In a robot's hand, a pair of mitre gears turns the drive through 90° into the last reducer. This part joins one gear to the reducer's input. The datum is the point where the two gear axes cross; distances run along the reducer's axis.

- Gear: bought, 10 mm bore with a 3 mm keyway, from 14 (front) to 33 (back). It must stay put both ways.
- Reducer input: end face at 52.5, 33.96 mm outside, six M3 threads on a 27.5 mm circle. Its own bearings carry whatever is fixed to it.
- The reducer's fixed housing begins at 58.5.
- Torque: up to 3.8 N m, both ways. Speed: 3,100 rpm.
- Runs in grease.
- Needed: 1,000 a year.

The reducer's bearings carry the shaft, so it needs none of its own. It is a short stub with a flange, turned from C45.

The flange is 39 mm across and 5 mm thick. A skirt 2.5 mm deep fits over the input's 33.96 mm end and centres the gear, and six M3 screws clamp it. The skirt ends 3.5 mm before the fixed housing.

An 18 mm neck leads to a shoulder at 33, where the gear's back rests. Its diameter leaves 2 mm beside the M3 heads. The gear sits on a 9.98 mm seat with a 3 x 8 mm key. The seat ends at 14.2, 0.2 mm inside the gear's front, so an M4 screw and washer in the shaft's end press on the gear and not on the shaft.

The keyway leaves about 8.2 mm of sound diameter. At 3.8 N m the shear there is 16 x 3,800 / (π x 8.2³) = 35 MPa, which is low for C45.

CAD program (CadQuery, mm):

```python
"""Bevel shaft."""

import cadquery as cq

LEAD = 0.5
J6_WAVE_IN_D = 34
J6_WAVE_IN_Z = 31.5
BEVEL_BACK = 33
BEVEL_FRONT = 14
BEVEL_BORE = 10
J6_SEAT = 84
J6_IN_X = J6_SEAT - J6_WAVE_IN_Z

START = BEVEL_FRONT + 0.2
END = J6_IN_X + 2.5
FLANGE = J6_IN_X - 5
JOURNAL_R = (BEVEL_BORE - 0.02) / 2
COLLAR_R = 18 / 2
FLANGE_R = 39 / 2
RECESS_R = J6_WAVE_IN_D / 2

HUB_KEY = (3, 1.8, 8)
BEVEL_KEY_Z = BEVEL_BACK - 5

# M3 clearance holes in the flange
FLANGE_PCD = 27.5
FLANGE_HOLE = 3.4

# M4x6 button head screw in the shaft end
SCREW_M = 4
SCREW_PITCH = 0.7
TAP_DRILL = 3.3
THREAD_DEPTH = 6 - 1 + 1.5 * SCREW_PITCH

# turned steps, with every sharp edge chamfered
shaft = (
    cq.Workplane("XZ")
    .polyline([
        (0, START),
        (JOURNAL_R - LEAD, START),
        (JOURNAL_R, START + LEAD),
        (JOURNAL_R, BEVEL_BACK),
        (COLLAR_R - LEAD, BEVEL_BACK),
        (COLLAR_R, BEVEL_BACK + LEAD),
        (COLLAR_R, FLANGE),
        (FLANGE_R - LEAD, FLANGE),
        (FLANGE_R, FLANGE + LEAD),
        (FLANGE_R, END - LEAD),
        (FLANGE_R - LEAD, END),
        (RECESS_R + LEAD, END),
        (RECESS_R, END - LEAD),
        (RECESS_R, J6_IN_X),
        (0, J6_IN_X),
    ])
    .close()
    .revolve(360, (0, 0), (0, 1))
)

# key seat
key_seat = (
    cq.Workplane("YZ", origin=(BEVEL_BORE / 2 - HUB_KEY[1], 0, BEVEL_KEY_Z))
    .slot2D(HUB_KEY[2], HUB_KEY[0], 90)
    .extrude(HUB_KEY[1])
)

# clearance holes
clearance = (
    cq.Workplane("XY", origin=(0, 0, FLANGE))
    .polarArray(FLANGE_PCD / 2, 0, 360, 6)
    .circle(FLANGE_HOLE / 2)
    .extrude(J6_IN_X - FLANGE)
)

# tapped hole in the shaft end
end_face = cq.Workplane("XY", origin=(0, 0, BEVEL_FRONT))
thread = end_face.circle(SCREW_M / 2).extrude(THREAD_DEPTH)
drill = end_face.circle(TAP_DRILL / 2).extrude(THREAD_DEPTH + 2 * SCREW_PITCH)

result = shaft.cut(key_seat).cut(clearance).cut(thread).cut(drill)
```
